- Holds a gearbox's steel ring gear onto the aluminium cover spigot inside it, pointing at the gearbox axis. All radii are from that axis.
- Ring gear: outside radius 40, inside radius 35, clearance hole 6.4 mm. The seat for the head will be cut to suit the screw.
- Spigot: M6 × 1 thread from radius 34.3 to 26, hole bottom at 24.5.
- Nothing may stand out beyond the round body.
- Clamp force 5.5 kN at 6 N m, under constantly reversing torque; shear is taken elsewhere.
- Driven with a hex key; rough handling, splashes.
- 16,000 a year.

At 16,000 a year a special head is worth its tools: the blank is cold headed in two blows from 23MnB4, thread rolled, hardened to class 10.9 and nickel plated. The clamp force puts 5,500 N / 20.1 mm² = 274 MPa in the thread, far below yield.

The ring is only 5 mm thick, so the head has to be shallow. It is 11 mm across, a 2.5 mm cylinder over a 118° cone, and the cone centres the screw as it draws the ring against the spigot. With its top at radius 39.6 the rim lies flush, since the body's surface 5.5 mm off centre is at 39.62.

The socket is 7 mm across flats, wide because it can be only 2.2 mm deep before its conical floor. A length of 12 mm puts the tip at radius 27.6, which gives 6.1 mm of full thread ahead of the 0.6 mm point.

Friction alone would not surely keep the screw from working loose under the reversing torque. Even over its whole length it stretches by less than 274 / 205,000 × 12 = 0.016 mm, so a little settling costs much of the clamp force. So medium-strength threadlocker goes on the thread on assembly and keeps the screw from turning even then; a hex key still undoes it. Nickel and aluminium are slow to set the ordinary kind, so it is a grade made for passive metals.

The part in build123d (millimetres):

```python
"""Ring screw. z = 0 is the top of the head. Its cone seats in the ring gear and draws that against the spigot."""

import math
from build123d import *

EDGE = 0.2  # broken edges at the seams
SCREW_HEAD_D, SCREW_SOCKET = 11, 7
SCREW_HEAD_H, SCREW_CONE, SCREW_SOCKET_DEEP, SCREW_FLOOR = 2.5, 118, 2.2, 140
SCREW_D, SCREW_PITCH, SCREW_L = 6, 1, 12  # M6, fitted with medium-strength threadlocker
SCREW_NECK = SCREW_D - 0.65 * SCREW_PITCH  # the blank that the thread is rolled on
CONE_SLOPE = 1 / math.tan(math.radians(SCREW_CONE / 2))
SOCKET_FLOOR_D = SCREW_SOCKET - EDGE
SOCKET_POINT = SCREW_SOCKET_DEEP + SOCKET_FLOOR_D / 2 / math.tan(math.radians(SCREW_FLOOR / 2))
SCREW_THREAD_FROM = SCREW_HEAD_H + (SCREW_HEAD_D - SCREW_NECK) / 2 * CONE_SLOPE + SCREW_PITCH


def chamfered(corners):
    """Corners (diameter, z) of a turned outline; a third number cuts that corner off by so much."""
    points = []
    for k, (d, z, *size) in enumerate(corners):
        for d1, z1, *_ in (corners[k - 1], corners[(k + 1) % len(corners)]) if size else ():
            share = size[0] / math.hypot((d1 - d) / 2, z1 - z)
            points.append((d + (d1 - d) * share, z + (z1 - z) * share))
        if not size:
            points.append((d, z))
    return points


def half_section(*corners):
    """The sketch that is revolved into a turned piece."""
    with BuildSketch(Plane.XZ) as sketch:
        with BuildLine():
            Polyline([(d / 2, z) for d, z in chamfered(corners)], close=True)
        make_face()
    return sketch.sketch


def screw_corners(thread_d):
    """The ring screw's outline from the rim of its head to its tip."""
    neck = SCREW_PITCH - SCREW_THREAD_FROM
    thread = [(SCREW_NECK, -SCREW_THREAD_FROM), (thread_d, -SCREW_THREAD_FROM)] if thread_d > SCREW_NECK else []
    return [(SCREW_HEAD_D, 0, EDGE), (SCREW_HEAD_D, -SCREW_HEAD_H), (SCREW_NECK, neck), *thread,
            (thread_d, -SCREW_L, (thread_d - SCREW_D + 1.2 * SCREW_PITCH) / 2), (0, -SCREW_L)]


with BuildPart() as screw:
    revolve(half_section((0, 0), *screw_corners(SCREW_D)), Axis.Z)
    with BuildSketch():
        RegularPolygon(SCREW_SOCKET / 2, 6, major_radius=False)
    extrude(amount=-SCREW_SOCKET_DEEP, mode=Mode.SUBTRACT)
    revolve(half_section((0, -SCREW_SOCKET_DEEP), (SOCKET_FLOOR_D, -SCREW_SOCKET_DEEP), (0, -SOCKET_POINT)), Axis.Z, mode=Mode.SUBTRACT)

result = screw.part
```
